Datum: spindle axis, heater underside; sizes in mm.
- Inner zone of a radiant heater under a spinning graphite carrier: 19.7 kW from a supply of at most 50 V and 550 A.
- Two flat current straps of varying width below, each with two M3 bolts: x ±9.5, y −125 and −141. Elsewhere it slides on ceramic posts.
- A 16 diameter spindle turns at the centre, untouched.
- The outer zone surrounds it: bore radius 153.5, with two tabs reaching in to y 142.5 between x ±4 and ±15, their outer corners rounded 5.5. Keep 7 clear, cold, for growth and bolt play.
- At least 2.5 between its own live edges.
- Near 1,900 °C in low-pressure hydrogen, nitrogen and traces of ammonia.
- Rhenium is beyond the budget. 200 a year.

Tungsten stands this heat and gas at a price that rhenium can't match, though it turns brittle once used.

Both terminals are at one side, so the conductor is a mirrored serpentine that crosses over at the hub. Six 19 mm tracks in 1 mm sheet give 2.83 m and about 0.094 Ω hot: 43 V and 458 A at 19.7 kW. Four tracks would need 720 A, eight 59 V.

The 293 mm outside diameter leaves 7 mm to the outer zone, and the far hairpins stand apart to clear its tabs. The 25 mm hub opening leaves 4.5 mm round the spindle.

Slots are 4 mm and end in 9 mm keyholes, which spread the current at each turn. The closest hairpins are 3 mm apart.

It is laser cut from ground sheet, so any strap lies flat underneath. Only the top of the pads is lapped, 0.02 mm deep with a 2 mm run-out, to seat the bolt heads without a notch.

The part in FreeCAD (millimetres):

```python
"""Inner filament."""

import math
import FreeCAD as App
import Part
from FreeCAD import Vector

SHEET = 1  # bought ground, so that a current strap of any width lies flat on its underside
BOLT_HOLE = 3.4  # ISO 273 medium, for the M3 bolts of the reactor's current straps
BOLT_X = 9.5
LAND_X = 14.5  # the lapped lands under the bolt heads reach this far from the centre line
LAND_DEPTH = 0.02  # off the top face only
RUN_OUT = 2  # a land rises to the face over this length and leaves no notch
CORNER_R = 1.5
TRACKS = 6
TRACK = 19
SLOT = 4
PITCH = TRACK + SLOT
HUB_R = 12.5  # opening for the wafer carrier's spindle
RIM_R = HUB_R + TRACKS * PITCH - SLOT
TURN_R = TRACK + SLOT / 2
TURNS_X = (22.5, 24, 25.5, 27, 30.5)  # centre line to each hairpin's middle; the last stands back from the ring's tab
KEYHOLE = 9
PAD_GAP = 6
PAD_Y = -120  # the pads' inner edge
PAD_BOLTS_Y = (-125, -141)
SLOT_RADII = [HUB_R + TURN_R + i * PITCH for i in range(TRACKS - 1)]
TURN_ANGLES = [(-1) ** i * math.degrees(math.acos(x / r)) for i, (x, r) in enumerate(zip(TURNS_X, SLOT_RADII))]
ORIGIN = Vector(0, 0, 0)


def polar(r, angle):
    """The point at a radius and an angle in degrees."""
    return Vector(r * math.cos(math.radians(angle)), r * math.sin(math.radians(angle)), 0)


TURNS = [polar(r, angle) for r, angle in zip(SLOT_RADII, TURN_ANGLES)]


def arc(centre, start, end):
    """The shorter arc about a centre between two points."""
    middle = (start + end) * 0.5 - centre
    middle.normalize()
    return Part.Arc(start, centre + middle * (start - centre).Length, end).toShape()


def mouth_corner(r, angle, turn, way):
    """Centre and ends of the round between a keyhole and the inner (-1) or outer (1) edge of its slot."""
    edge_r = r + way * SLOT / 2
    centre_r = edge_r + way * CORNER_R
    reach = KEYHOLE / 2 + CORNER_R
    spread = math.degrees(math.acos((r**2 + centre_r**2 - reach**2) / (2 * r * centre_r)))
    centre = polar(centre_r, angle - math.copysign(spread, angle))
    on_slot = centre * (edge_r / centre_r)
    on_keyhole = turn + (centre - turn) * (KEYHOLE / 2 / reach)
    return centre, on_slot, on_keyhole


def inner_blank():
    """One serpentine conductor from the left pad, round the hub, to the right pad."""
    pad_angle, pad_turn = TURN_ANGLES[-2], TURNS[-2]

    # Pad: it flares round the nearest hairpin, one slot away from it
    flare_r = TURN_R + SLOT
    pad_x = PAD_GAP / 2
    corner_x = pad_x + CORNER_R
    corner_y = PAD_Y - CORNER_R
    root = polar(RIM_R - TRACK, pad_angle)
    shoulder = Vector(pad_turn.x - math.sqrt((flare_r + CORNER_R)**2 - (corner_y - pad_turn.y)**2), corner_y, 0)
    shoulder_flare = pad_turn + (shoulder - pad_turn) * (flare_r / (flare_r + CORNER_R))
    shoulder_top = Vector(shoulder.x, PAD_Y, 0)
    corner = Vector(corner_x, corner_y, 0)
    corner_top = Vector(corner_x, PAD_Y, 0)
    corner_side = Vector(pad_x, corner_y, 0)
    tip = Vector(corner_x, -math.sqrt((RIM_R - CORNER_R)**2 - corner_x**2), 0)
    tip_side = Vector(pad_x, tip.y, 0)
    tip_rim = tip * (RIM_R / (RIM_R - CORNER_R))
    edges = [
        arc(pad_turn, root, shoulder_flare),
        arc(shoulder, shoulder_flare, shoulder_top),
        Part.LineSegment(shoulder_top, corner_top).toShape(),
        arc(corner, corner_top, corner_side),
        Part.LineSegment(corner_side, tip_side).toShape(),
        arc(tip, tip_side, tip_rim),
    ]

    # Tracks and hairpins
    inner = polar(HUB_R, -90)
    outer = polar(HUB_R + TRACK, -90)
    for r, angle, turn in zip(SLOT_RADII, TURN_ANGLES, TURNS):
        crown = polar(1, angle + math.copysign(90, angle))
        start = polar(r - TURN_R, angle)
        end = polar(r + TURN_R, angle)
        edges.append(arc(ORIGIN, inner, start))
        edges.append(Part.Arc(start, turn + crown * TURN_R, end).toShape())
        # Keyholes spread the current on the inside of each hairpin, and blend into their slots
        centre_1, slot_1, keyhole_1 = mouth_corner(r, angle, turn, -1)
        centre_2, slot_2, keyhole_2 = mouth_corner(r, angle, turn, 1)
        edges.append(arc(ORIGIN, outer, slot_1))
        edges.append(arc(centre_1, slot_1, keyhole_1))
        edges.append(Part.Arc(keyhole_1, turn + crown * (KEYHOLE / 2), keyhole_2).toShape())
        edges.append(arc(centre_2, keyhole_2, slot_2))
        inner, outer = slot_2, end
    edges.append(arc(ORIGIN, inner, root))
    edges.append(arc(ORIGIN, outer, tip_rim))

    edges += Part.makeCompound(edges).mirror(ORIGIN, Vector(1, 0, 0)).Edges
    outline = Part.Wire(Part.sortEdges(edges)[0])
    filament = Part.Face(outline).extrude(Vector(0, 0, SHEET)).removeSplitter()
    bolts = [Part.makeCylinder(BOLT_HOLE / 2, SHEET, Vector(x, y, 0))
             for x in (-BOLT_X, BOLT_X) for y in PAD_BOLTS_Y]
    return filament.cut(Part.makeCompound(bolts))


blank = inner_blank()
start_y = -RIM_R
end_y = PAD_Y

land = Part.Face(Part.makePolygon([
    Vector(-LAND_X, start_y, SHEET - LAND_DEPTH),
    Vector(LAND_X, start_y, SHEET - LAND_DEPTH),
    Vector(LAND_X + RUN_OUT, start_y, SHEET),
    Vector(-LAND_X - RUN_OUT, start_y, SHEET),
    Vector(-LAND_X, start_y, SHEET - LAND_DEPTH),
]))

result = blank.cut(land.extrude(Vector(0, end_y - start_y, 0)))
Part.show(result)
```
